The middle housing of a small geared servo for a toy robot, between a gear cover and a back. 240,000 a year, dry rooms. Datum: output axis, x toward the motor, z toward the output.

- Cover meets it at z 5.6, back at z -10.6. The cover is 35 x 19.5 mm (x -8.5 to 26.5), the back 0.17 mm less on every side, both with 1.6 mm tapping screws at x -6.5 and 24.5, y ±7.75.
- Cover's two long sides each have an opening at x 10.5, 2.6 mm wide and 2.6 mm up from the seam, which this part must close from inside.
- Output shaft's 1.99 mm tail turns on the axis. The cover holds the shaft's other bearing, so the two housings must align.
- Fixed 1.5 mm gear pin at x 8.4, foot at z -0.6.
- 13 mm motor with 4.5 mm nose, seated from below at z 0.7. It drives a gear on that pin at 8.25 mm centres; the gear has 0.08 mm play and is pushed away under load.
- A 13.9 mm gear on the output axis, z 2.8 to 3.5, is loose until the shaft arrives.
- Potentiometer, 11 mm square, z -3 to -0.7.
- Board at z -6.4, its sockets facing +y on a tongue from x -4 to 10.2.
- Lead clamp's 2 mm screw at x 21.5, z -1.4, on the +y side.
- Output torque to 1.5 N m.

Glass-filled nylon, injection moulded, keeps the gear centres stiff in walls of only 1.0 to 1.2 mm. Beside the gears they are 2 mm thick for 12 mm, to carry the lips that close the cover's openings. A 0.9 mm deck divides the case: gears above, motor, potentiometer and board below, each loaded from its own open side.

The tail's bore is reamed to 2.03 mm. Two 1.15 mm pegs locate the cover, so the bore and the cover's bearing share one reference. The motor's seat is at x 16.61, 0.04 mm inside the nominal centres, because the loaded gear moves back by half its play.

Three ribs end 7.15 mm from the output axis and nest the loose gear with about 0.2 mm to spare. A notch 14.6 mm wide runs up from the lower seam, so the board slides in with its sockets already soldered on.

Cover and back screws share one 1.25 mm pilot in each corner. A boss behind the +y wall gives the clamp's screw 3.7 mm of depth. Inside corners of both rooms are rounded 0.55 mm, half the wall, to ease stress.

The part in FreeCAD (millimetres):

```python
"""Servo case."""

import math
import FreeCAD as App
import Part
from FreeCAD import Vector

DRAFT = 0.6
NOSE, TAIL, HALF, CASE_R = -8.5, 26.5, 9.75, 1.4
BACK, BACK_SEAM, TOP_SEAM, TOP = -13, -10.6, 5.6, 10.2
MID = (BACK + TOP) / 2
WINDOW_X, WINDOW = 10.5, 2.6
CORNER_IN = 2
CORNERS = [(x, s * (HALF - CORNER_IN)) for x in (NOSE + CORNER_IN, TAIL - CORNER_IN) for s in (1, -1)]
CASE_WALL, LID, DECK, LIP = 1.1, 1, (0.7, 1.6), 0.8
CASE_PILOT = 1.25
BUS_SOCKET = (12, 2)
BUS_AT, BUS_TONGUE, BUS_PLAY = (3.1, 4.9), (14.2, 9.5), 0.2
PEGS = [(-4.1, s * 7.9) for s in (1, -1)]
PEG = (1.15, 1.2)
PEG_BOSS = 3.2
LIP_PLAY = 0.15
STAGES = [(0.3, 9, 46), (0.3, 11, 45), (0.3, 13, 43), (0.35, 10, 38)]
LEVELS = [(1.8, 2.55), (2.8, 3.5), (3.75, 5.9), (6.2, 9)]
END_PLAY = 0.1
PIN_X = STAGES[3][0] * (STAGES[3][1] + STAGES[3][2]) / 2
PIN = (1.5, 12)
PIN_FOOT = -0.6
RUN = 0.08
GEAR_NEST = 7.15
MOTOR_X = PIN_X + STAGES[0][0] * (STAGES[0][1] + STAGES[0][2]) / 2 - RUN / 2  # the tooth force takes up the first gear's play on its pin
MOTOR_NOSE = 4.5
STUB_BORE = 2.03
POT_HALF = 5.5
POT_Z = (-3, -0.7)
POT_BORE = 2
SERVO_BOARD, SERVO_BOARD_Z, SERVO_BOARD_T, BOARD_EAR = (-7, 9.7, 8.4), -6.4, 0.8, (10.7, 12)
POT_RESTS = (-2.5, 1.9)
FIT, TURNING, LEAD_IN = 0.1, 0.2, 0.3
PILOT = 1.6
CASE_CLAMP_X, CASE_CLAMP_RIB = 21.5, (3.6, 6)


def plate(x0, x1, y0, y1, start, end, draft=0):
    """A block from one level to another, narrowing by the draft."""
    y0, y1 = sorted((y0, y1))
    inset = abs(end - start) * math.tan(math.radians(draft))
    low, high = (0, inset) if end > start else (inset, 0)
    wedge = Part.makeWedge(
        x0 + low, min(start, end), -y1 + low, -y1 + high, x0 + high,
        x1 - low, max(start, end), -y0 - low, -y0 - high, x1 - high,
    )
    wedge.rotate(Vector(0, 0, 0), Vector(1, 0, 0), 90)
    return wedge


def discs(d, start, end, spots=((0, 0),), draft=0):
    """Round pads from one level to another, narrowing by the draft."""
    r_end = d / 2 - abs(end - start) * math.tan(math.radians(draft))
    low, high = (d / 2, r_end) if end > start else (r_end, d / 2)
    shapes = []
    for x, y in spots:
        base = Vector(x, y, min(start, end))
        if draft:
            disc = Part.makeCone(low, high, abs(end - start), base)
            disc.rotate(base, Vector(0, 0, 1), math.copysign(90, y))  # the seam looks to the outer wall
        else:
            disc = Part.makeCylinder(d / 2, abs(end - start), base)
        shapes.append(disc)
    return shapes


def rounded(x0, x1, y0, y1, r, z):
    """The wire of a rectangle with round corners."""
    centres = [(x1 - r, y1 - r), (x0 + r, y1 - r), (x0 + r, y0 + r), (x1 - r, y0 + r)]
    arcs = [
        Part.ArcOfCircle(Part.Circle(Vector(x, y, z), Vector(0, 0, 1), r), i * math.pi / 2, (i + 1) * math.pi / 2)
        for i, (x, y) in enumerate(centres)
    ]
    edges = []
    for a, b in zip(arcs, arcs[1:] + arcs[:1]):
        edges += [a.toShape(), Part.LineSegment(a.EndPoint, b.StartPoint).toShape()]
    return Part.Wire(edges)


def case_outline(z, inset=0):
    return rounded(NOSE + inset, TAIL - inset, inset - HALF, HALF - inset, CASE_R - inset, z)


def case_room(boss_r, start, end, inset=CASE_WALL):
    """The inside of the case, and its corner bosses."""
    room = plate(NOSE + inset, TAIL - inset, inset - HALF, HALF - inset, start, end, DRAFT)
    return room, discs(2 * boss_r, start, end, CORNERS, -DRAFT)


def hollow(room, end, wall):
    """Rounds a room's inside corners, between its sides and along its floor, with half the wall."""
    edges = []
    for edge in room.Edges:
        at = edge.CenterOfMass
        ledge_nose = abs(abs(at.x - WINDOW_X) - 6) < 0.1 and abs(at.y) < HALF - CASE_WALL - LIP
        if any(abs(v.Z - end) < 1e-4 for v in edge.Vertexes) and not ledge_nose:
            edges.append(edge)
    return room.makeFillet(wall / 2, edges)


SOCKET_Z = (SERVO_BOARD_Z - BUS_SOCKET[1], SERVO_BOARD_Z + SERVO_BOARD_T + BUS_SOCKET[1])
TONGUE_X = (BUS_AT[0] - BUS_TONGUE[0] / 2, BUS_AT[0] + BUS_TONGUE[0] / 2)


def board_rests(reach, start, end):
    """Three places at which the case and its back hold the board; reach: how far they go into the walls."""
    inner = HALF - CASE_WALL + reach
    return [
        plate(NOSE + CASE_WALL - reach, SERVO_BOARD[0] + 0.7, -1.5, 1.5, start, end, DRAFT),
        *[plate(*BOARD_EAR, s * (HALF - CASE_WALL - 1.4), s * inner, start, end, DRAFT) for s in (1, -1)],
    ]


def make_servo_case():
    """The bus sockets look out of its +Y side."""
    below, above = DECK
    inner, nub, (rib, rib_edge) = HALF - CASE_WALL, WINDOW / 2 - LIP_PLAY, CASE_CLAMP_RIB

    narrowing = (TOP_SEAM - BACK_SEAM) * math.tan(math.radians(DRAFT))
    case = Part.makeLoft([case_outline(BACK_SEAM, narrowing), case_outline(TOP_SEAM)], True, True)

    room, bosses = case_room(CORNER_IN + 0.1, BACK_SEAM, below, CASE_WALL + 0.05)
    under_deck = room.cut(bosses).Solids[0]
    case = case.cut(hollow(under_deck, below, CASE_WALL))

    ledges = [plate(WINDOW_X - 6, WINDOW_X + 6, s * (inner - LIP - 0.1), s * HALF, TOP_SEAM, above, -DRAFT) for s in (1, -1)]  # they carry the lips
    room, bosses = case_room(CORNER_IN + 0.1, TOP_SEAM, above)
    bosses += discs(PEG_BOSS, TOP_SEAM, above, PEGS, -DRAFT)
    over_deck = room.cut(bosses + ledges).Solids[0]
    case = case.cut(hollow(over_deck, above, CASE_WALL))

    pads = discs(PEG[0], TOP_SEAM, TOP_SEAM + PEG[1] - LEAD_IN, PEGS)
    pads += discs(PEG[0], TOP_SEAM + PEG[1] - LEAD_IN, TOP_SEAM + PEG[1], PEGS, 30)
    pads += discs(POT_BORE + 2, below, POT_Z[1])
    pads += discs(PIN[0] + 1.7, below, PIN_FOOT - LID, [(PIN_X, 0)])
    pads += discs(PIN[0] + 1.8, above, LEVELS[0][0] - END_PLAY, [(PIN_X, 0)])
    pads.append(Part.Face(rounded(-2.2, 0.4, -2, 2, 0.6, above)).extrude(Vector(0, 0, LEVELS[1][0] - END_PLAY - above)))  # carries the second gear
    for s in (1, -1):
        pads.append(plate(WINDOW_X - 3, WINDOW_X + 3, s * (inner - LIP - 0.1), s * (inner - LIP_PLAY), TOP_SEAM, TOP_SEAM + WINDOW + 0.3))
        pads.append(plate(WINDOW_X - nub, WINDOW_X + nub, s * (inner - 0.2), s * (inner + 0.4), TOP_SEAM, TOP_SEAM + WINDOW - LIP_PLAY))
        pads.append(plate(-4.5, 4.5, s * (POT_HALF + FIT), s * (POT_HALF + FIT + LIP), below, POT_Z[0] + 0.8))
        for x in POT_RESTS:
            pads.append(plate(x - 0.55, x + 0.55, s * (POT_HALF - 2.3), s * (POT_HALF + 2 * FIT), below, POT_Z[1]))  # the potentiometer's seat
    for angle, wall in ((90, inner), (180, -NOSE - CASE_WALL), (270, inner)):  # they nest the second gear until its axle comes
        nest = [(GEAR_NEST, above), (wall + 0.2, above), (wall + 0.2, LEVELS[1][1]), (GEAR_NEST + LEAD_IN, LEVELS[1][1]), (GEAR_NEST, LEVELS[1][1] - LEAD_IN)]
        profile = Part.makePolygon([Vector(x, -0.6, z) for x, z in nest + nest[:1]])
        pads.append(Part.Face(profile).extrude(Vector(0, 1.2, 0)).rotated(Vector(0, 0, 0), Vector(0, 0, 1), angle))
    pads += board_rests(0.3, below, SERVO_BOARD_Z + SERVO_BOARD_T)
    pads.append(plate(CASE_CLAMP_X - rib / 2, CASE_CLAMP_X + rib / 2, rib_edge, inner + 0.2, below, MID - rib / 2, DRAFT))  # takes the lead clamp's screw
    case = case.multiFuse(pads).removeSplitter()

    pockets = [Part.makeCylinder(PILOT / 2, HALF - rib_edge, Vector(CASE_CLAMP_X, rib_edge, MID), Vector(0, 1, 0))]
    pockets += discs(STUB_BORE, POT_Z[1], above)  # reamed
    pockets += discs(STUB_BORE + 2 * TURNING, above, LEVELS[1][0])
    pockets += discs(PIN[0], PIN_FOOT, TOP_SEAM, [(PIN_X, 0)])
    pockets += discs(MOTOR_NOSE + 0.04, below, above, [(MOTOR_X, 0)])
    pockets += discs(CASE_PILOT, BACK_SEAM, TOP_SEAM, CORNERS)
    pockets.append(plate(TONGUE_X[0] - BUS_PLAY, TONGUE_X[1] + BUS_PLAY, inner - 0.5, HALF + 1, BACK_SEAM, SOCKET_Z[1] + FIT, DRAFT))
    return case.cut(pockets).removeSplitter()


result = make_servo_case()
Part.show(result)
```
